Design the wheel that brings torque into the last stage of a toy truck's gearbox. It sits firmly on a bronze pinion and turns with it.

Heights are from the wheel's lower face.
- Bronze pinion: 10 teeth, module 0.4, shift +0.35. Its foot, from 0 to 3.7 mm, has the same teeth turned down to 4.6 mm in diameter; above it the full teeth form a shoulder.
- Driving pinion: acetal, 10 teeth, module 0.4, 20°, shift +0.35, from -0.5 to 3.4 mm, on an axis 9.2 mm away. Ratio 3.6.
- A brass gear on that same axis starts at 4.3 mm.
- Torque when the truck is stalled by hand: 0.085 N m. The joint to the bronze must not slip.
- The wheel must run true.
- Grease, room temperature, 12,000 a year.

A smooth press fit on bronze could creep in plastic, so the bore is toothed to match the pinion's foot. It is 4.54 mm over the teeth, a press of 0.06 mm, and 3.9 mm between them. At stall the flanks carry about 40 N on ten teeth 0.32 mm deep and 3.7 mm long: 3.4 MPa.

The outside has 36 teeth with a shift of -0.35 for the 9.2 mm centres, thinned by 0.06 mm for backlash. Tooth force is 0.085 / 0.0072 = 12 N over 3.4 mm of contact, roughly 29 MPa at the root, which PA6 bears. The face is 3.7 mm, the length of the foot, so the bronze shoulder seats on it.

As a solid disc the moulding would shrink unevenly and run out of true. A ring-shaped recess from 7.4 to 10.6 mm in diameter leaves a 2 mm web, a rim of 1.3 mm and a hub wall of at least 1.4 mm.

CAD program (CadQuery, mm):

```python
"""Third gear. A wheel on z = 0, with a toothed bore for the third pinion."""

import math
import cadquery as cq

MODULE = 0.4
PINION_TEETH, WHEEL_TEETH = 10, 36
PROFILE_SHIFT = 0.35
BACKLASH = 0.06  # all taken off the wheels, which leaves the pinions a tip land of a third of the module
GEAR_FACES = (1.3, 1.7, 3.7)
SPLINE_D, SPLINE_ROOT_D, SPLINE_PRESS = 4.6, 3.9, 0.06  # the third pinion's teeth, turned down, key it in the third gear
WEB_T, WEB_D = 2, (7.4, 10.6)


def polar(r, angle):
    return r * math.cos(math.radians(angle)), r * math.sin(math.radians(angle))


def gear_outline(teeth):
    """Involute teeth of 20 degrees with full round roots, one of them on +x. Pinions are shifted out, and wheels in by as much."""
    shift, thinning = (PROFILE_SHIFT, 0) if teeth == PINION_TEETH else (-PROFILE_SHIFT, BACKLASH)
    pitch, alpha = MODULE * teeth / 2, math.radians(20)
    base, tip, root = pitch * math.cos(alpha), pitch + MODULE * (1 + shift), pitch - MODULE * (1.25 - shift)
    thick = MODULE * (math.pi / 2 + 2 * shift * math.tan(alpha)) - thinning
    involute = lambda a: math.tan(a) - a
    half = lambda r: math.degrees(thick / 2 / pitch + involute(alpha) - involute(math.acos(min(base / r, 1))))
    middle = (2 * base + tip) / 3
    outline = cq.Workplane("XY").moveTo(*polar(base, -half(base)))
    for k in range(teeth):
        at, gap = 360 * k / teeth, 360 * (k + 0.5) / teeth
        outline = (
            outline.threePointArc(polar(middle, at - half(middle)), polar(tip, at - half(tip)))
            .lineTo(*polar(tip, at + half(tip)))
            .threePointArc(polar(middle, at + half(middle)), polar(base, at + half(base)))
            .threePointArc(polar(root, gap), polar(base, 2 * gap - at - half(base)))
        )
    return outline.close()


bore = (
    gear_outline(PINION_TEETH)
    .extrude(GEAR_FACES[2])
    .intersect(cq.Workplane("XY").circle((SPLINE_D - SPLINE_PRESS) / 2).extrude(GEAR_FACES[2]))
    .union(cq.Workplane("XY").circle(SPLINE_ROOT_D / 2).extrude(GEAR_FACES[2]))
)
recess = (
    cq.Workplane("XY", origin=(0, 0, WEB_T))
    .circle(WEB_D[1] / 2)
    .circle(WEB_D[0] / 2)
    .extrude(GEAR_FACES[2])
)

result = gear_outline(WHEEL_TEETH).extrude(GEAR_FACES[2]).cut(bore).cut(recess)
```
